The working part of a vacuum pump sits in an oil bath, and this part is the tank around it. Datum: the shaft's centre on the housing's flat joint face. The pump inside reaches 157 mm from the joint, 51 mm to each side, 87 mm up and 58 mm down. Four M8 screws hold the tank at (±65.5, 104) and (±65.5, -83), and an O-ring in the housing runs round 115 x 192 mm, centred 8 mm above the shaft. On top, 116 mm up and 136 mm from the joint, two G3/4 fittings with 26.5 x 2 mm O-rings stand 30 mm either side of centre. The end takes a G1/4 drain at (34, -75) and a 72 x 28 x 4 mm upright glass centred 50 mm up, under a bezel with four M4 screws at (±20, 30) and (±20, 70).

It must hold 0.5 bar and shed heat to fan air along its sides, within 165 mm of width and above a base 92 mm down. 3,000 a year.

Heat and volume point to die cast aluminium, A380, with the core drawn out of the joint and slides for sides and top. The inside is 110 x 187 mm and 162 mm deep, with walls of about 3.5 to 4 mm and a roof that thickens to 5.6 mm at the far end.

Twelve fins a side, on a 14.7 mm pitch, lie along the air stream and add about 0.12 m². The top is sunk 11 mm between the port bosses, since a solid roof would be over 14 mm thick and cast badly.

At 0.5 bar the area inside the ring, 115 x 192 mm, pushes with 1100 N, or 275 N a screw. The ears are 16 mm deep, and the joint is milled flat so that metal meets metal over the O-ring. Ports are cored, then tapped, each with a 32 mm seat 1.5 mm deep for its ring. The glass sits in a 6.4 mm deep recess, which leaves 1.2 mm on each face for a gasket.

The part in CadQuery (millimetres):

```python
"""Oil box."""

import math
import cadquery as cq

AXIS = 110  # shaft over the floor
BODY_W, WAIST_W, WAIST_H, CORNER_R, TOP = 150, 132, 160.5, 10, 116
DRAFT = 1.5
DIE_WALL = 4
DIE_STOCK = 0.5
BASE_TOP = 18
BOTTOM = BASE_TOP - AXIS
BOX_L, BOX_W, BOX_BOTTOM, BOX_EAR_L, TRAY_DEPTH, BOX_DRAFT = 166, 117, -89, 16, 11, 0.5
ROOM, ROOM_Y, ROOM_R, ROOM_DRAFT = (110, 187), 8, 5, 0.75
BOX_SCREWS = [(x, y) for y in (104, -83) for x in (-65.5, 65.5)]
FINS, FIN_TOP, FIN_PITCH, FIN_ROOT, FIN_TIP, LOW_FIN_L = 12, 90, 14.7, 5.2, 3.6, 120
OUTLET, FILLER = (-30, TOP, 136), (30, TOP, 136)
DRAIN, SIGHT_Y, SIGHT_PAD = (34, -75), 50, 5
WINDOW = (60, 16)
GLASS = (72, 28)
GLASS_T = 4
GLASS_SEAL_GAP = 1.2
GLASS_SEAT = GLASS_T + 2 * GLASS_SEAL_GAP
BEZEL_SCREWS = [(x, SIGHT_Y + y) for x in (-20, 20) for y in (-20, 20)]
G34, G14 = 26.44, 13.16  # pipe threads G3/4 and G1/4
THREADS = {4: (0.7, 3.3), G14: (1.337, 11.8), G34: (1.814, 24.5)}  # pitch, core
RING_SEAT = 32
RING_DEPTH = 1.5
WAYS = {"+X": (1, 0, 0), "-X": (-1, 0, 0), "+Y": (0, 1, 0), "-Y": (0, -1, 0), "+Z": (0, 0, 1), "-Z": (0, 0, -1)}
DRILL_POINT = 140


def tan(degrees):
    return math.tan(math.radians(degrees))


def side(way, level):
    """The plane at that coordinate, looking that way."""
    origin = cq.Vector(*WAYS["+" + way[1]]) * level
    return cq.Plane(origin, xDir=WAYS["+Y" if way[1] == "X" else "+X"], normal=WAYS[way])


def on(plane, points):
    """Points of a piece as they fall on a plane."""
    return [plane.toLocalCoords(cq.Vector(*p)).toTuple()[:2] for p in points]


BOX_FACES = [  # way, level, holes (kind, d, depth, at)
    ("-Z", 0, [("drill", 9, BOX_EAR_L + 1, BOX_SCREWS)]),
    ("+Z", BOX_L + SIGHT_PAD, [("tap", 4, 7.5, BEZEL_SCREWS), ("tap", G14, 13, [DRAIN])]),
    ("+Y", TOP, [("flat", RING_SEAT, RING_DEPTH, [OUTLET, FILLER]), ("tap", G34, 21, [OUTLET, FILLER])])]


def core_hole(kind, d, depth, at):
    """The drilling that goes before a tap."""
    if kind == "tap":
        pitch, core = THREADS[d]
        return [("drill", core, depth + 3 * pitch, at)]
    return []


def machine(piece, faces):
    """Faces the piece, and cuts each face's holes."""
    for way, level, face_holes in faces:
        plane = side(way, level)
        piece = piece.cut(cq.Workplane(plane).box(600, 600, 50, centered=(True, True, False)))
        for kind, d, depth, at in [h for holes in face_holes for h in core_hole(*holes) + [holes]]:
            point = d / 2 / tan(DRILL_POINT / 2) * (kind == "drill")
            hole = turned((0, 0), (0, -depth - point), (d / 2, -depth), (d / 2, 0))
            for x, y in on(plane, at):
                piece = piece.cut(hole.val().moved(cq.Location(plane) * cq.Location((x, y, 0))))
    return piece


def turned(*profile):
    """A profile of (radius, z), turned about z."""
    return cq.Workplane("XZ").polyline(profile).close().revolve(360, (0, 0, 0), (0, 1, 0))


def pad(plane, at, size, height, radius=0, taper=DRAFT):
    """Drafted bosses (size: a diameter) or blocks with round corners (size: two sides) that stand on a plane."""
    pads = cq.Workplane(plane).pushPoints(on(plane, at))
    if radius:
        pads = pads.placeSketch(cq.Sketch().rect(*size).vertices().fillet(radius))
    else:
        pads = pads.circle(size / 2)
    return pads.extrude(height, taper=taper)


def box_flange():
    """Waisted between the ears, where the fan's air passes from the housing's sides to the fins."""
    joint, height = side("+Z", -DIE_STOCK), BOX_EAR_L + DIE_STOCK
    flange = (
        cq.Workplane(joint)
        .center(0, (TOP + BOTTOM + 0.5) / 2)
        .rect(BODY_W - 0.4, TOP - BOTTOM - 0.5)
        .extrude(height)
        .edges("|Z and >Y").fillet(CORNER_R)
        .edges("|Z and <Y").fillet(3)
    )
    waist = (
        cq.Workplane(joint)
        .center(0, FIN_TOP - WAIST_H / 2)
        .rarray(WAIST_W + 40, 1, 2, 1)
        .rect(40, WAIST_H)
        .extrude(height)
    )
    thinning = (  # thinner between the ears
        cq.Workplane("XZ", origin=(0, FIN_TOP, 0))
        .polyline([(-80, 3), (0, 17), (80, 3), (80, 20), (-80, 20)]).close()
        .extrude(WAIST_H)
    )
    return flange.cut(waist).cut(thinning)


def box_fin(start, end):
    root, wall, tip = BOX_W / 2 - 3, BOX_W / 2 - 0.2, BODY_W / 2 - 0.2
    half = [(root, -FIN_ROOT), (wall, -FIN_ROOT), (wall, -FIN_ROOT / 2), (tip, -FIN_TIP / 2)]
    fin = (
        cq.Workplane("XY")
        .polyline(half + [(x, -y) for x, y in reversed(half)]).close()
        .extrude(BOX_L)
        .edges("|Z")
        .edges(cq.selectors.BoxSelector((wall - 1, 1 - FIN_ROOT, 0), (tip + 1, FIN_ROOT - 1, BOX_L)))
        .fillet(1.5)
    )
    plan = (
        cq.Workplane("XZ")
        .polyline([(root, start), (tip + 0.5, start + 3), (tip + 0.5, end - 2), (root, end)]).close()
        .extrude(FIN_PITCH, both=True)
        .edges("|Y and >X").fillet(6)
    )
    return fin.intersect(plan).rotate((wall, 0, 0), (wall, 1, 0), -BOX_DRAFT)


def oil_room():
    return pad(side("+Z", -DIE_STOCK), [(0, ROOM_Y)], ROOM, BOX_L - DIE_WALL + DIE_STOCK, ROOM_R, ROOM_DRAFT)


def oil_box_casting():
    joint, end, top = side("+Z", -DIE_STOCK), side("+Z", BOX_L), side("-Y", TOP + DIE_STOCK)
    long_fin, low_fin = box_fin(2, BOX_L - 2), box_fin(2, LOW_FIN_L)
    fins = cq.Workplane("XY")
    for k in range(FINS):
        fin = (long_fin if k < FINS - 1 else low_fin).translate((0, FIN_TOP - k * FIN_PITCH, 0))
        fins = fins.add(fin).add(fin.mirror("YZ"))
    box = pad(joint, [(0, (TOP + BOX_BOTTOM) / 2 - 0.1)], (BOX_W, TOP - BOX_BOTTOM), BOX_L + DIE_STOCK, 5, BOX_DRAFT)
    box = box.faces(">Z").edges().fillet(2)
    box = box.union(box_flange()).union(fins)
    tray = pad(top, [(0, 0, (BOX_L + BOX_EAR_L - 3) / 2)], (BOX_W - 12, BOX_L - BOX_EAR_L - 4), TRAY_DEPTH + DIE_STOCK, 6, 8)
    box = box.cut(tray.faces("<Y").edges().fillet(2))
    box = box.union(pad(side("+Y", TOP - TRAY_DEPTH - 1), [OUTLET, FILLER], 40.5, TRAY_DEPTH + 1 + DIE_STOCK, taper=4))
    for way, s in (("+X", 1), ("-X", -1)):  # clamping lugs
        wall = side(way, s * (BOX_W / 2 - 5))
        box = box.union(pad(wall, [(0, BOX_BOTTOM + 13, 145)], (20, 34), 6.5, 4, 8))
        box = box.union(pad(wall, [(0, BOX_BOTTOM + 6, 138)], 17, 7.5, taper=8))
    box = box.union(pad(end, [(0, SIGHT_Y)], (GLASS[1] + 10, GLASS[0] + 10), SIGHT_PAD + DIE_STOCK, 18, 5))
    box = box.union(pad(end, BEZEL_SCREWS, 11, SIGHT_PAD + DIE_STOCK, taper=5))
    box = box.union(pad(end, [DRAIN], 21, SIGHT_PAD + DIE_STOCK, taper=5))
    box = box.cut(oil_room().faces(">Z").edges().fillet(2))
    box = box.union(pad(side("-Z", BOX_L - DIE_WALL), BEZEL_SCREWS, 10, 4, taper=10))
    box = box.cut(pad(side("-Z", BOX_L + SIGHT_PAD + DIE_STOCK), [(0, SIGHT_Y)], GLASS[::-1], GLASS_SEAT, 13.9, 5))
    box = box.cut(pad(top, [OUTLET, FILLER], 23.9, 20, taper=1.5))  # cored ports
    box = box.cut(pad(joint, BOX_SCREWS, 8.4, BOX_EAR_L - 2, taper=2))
    box = box.cut(pad(joint, [(x, TOP - 6.5) for x in (-40, 0, 40)], (36, 6), BOX_EAR_L - 4, 2, 3))  # pockets keep the rim's wall even
    box = box.cut(pad(joint, [(x, y - math.copysign(8.5, y)) for x, y in BOX_SCREWS], (11, 4.2), BOX_EAR_L - 4, 1.8, 3))
    for places, d in ((BEZEL_SCREWS, 2.8), ([DRAIN], 11)):  # leads for the drills
        box = box.cut(pad(side("-Z", BOX_L + SIGHT_PAD + DIE_STOCK), places, d, 7.5, taper=2))
    return box


box = machine(oil_box_casting(), BOX_FACES)
for size, depth in (([v + 1 for v in GLASS], GLASS_SEAT), (WINDOW, SIGHT_PAD + DIE_WALL + 1)):
    slot = cq.Workplane("XY", origin=(0, SIGHT_Y, BOX_L + SIGHT_PAD)).slot2D(*size, 90).extrude(-depth)
    box = box.cut(slot)

result = box
```
